- Sits on a turning spindle between the inner rings of two 6904 ball bearings, so that a lock nut can clamp both rings hard without loading the balls.
- Spindle: 20.01 mm diameter. The facing ends of the inner rings are 40 mm apart and 28.5 mm across.
- The fixed housing round it has a bore of 33 mm.
- One outer ring has 0.2 mm of axial room in its seat.
- Clamping force: up to 5 kN. It turns with the spindle, in steps, indoors.
- 200 a year.

The job is to pass a clamping force straight from ring to ring, so a plain sleeve is enough. I turn and bore it from free-cutting stainless bar, which needs no plating that could spoil the end faces.

The length is 40 mm. It needn't be exact, since one outer ring has 0.2 mm to float in, but the ends must be parallel, or the nut would bend the spindle. So it is parted off and then faced to length.

The bore is 20.2 mm and slides over the bearing seat without marking it. Outside, 24 mm keeps the sleeve on the inner rings, away from the seals, and 4.5 mm clear of the housing. The section is 132 mm², so 5 kN gives 38 MPa, which is little for this steel.

CAD program (OpenSCAD, mm):

```openscad
// Bearing spacer.

$fn = 96;

SPINDLE_D = 20;
BEARING_W = 9;
BEARING_Z = [163, 212];

eps = 0.01;

length = BEARING_Z[1] - BEARING_Z[0] - BEARING_W;

difference() {
    cylinder(r = SPINDLE_D / 2 + 2, h = length);
    translate([0, 0, -eps])
        cylinder(d = SPINDLE_D + 0.2, h = length + 2 * eps);
}
```
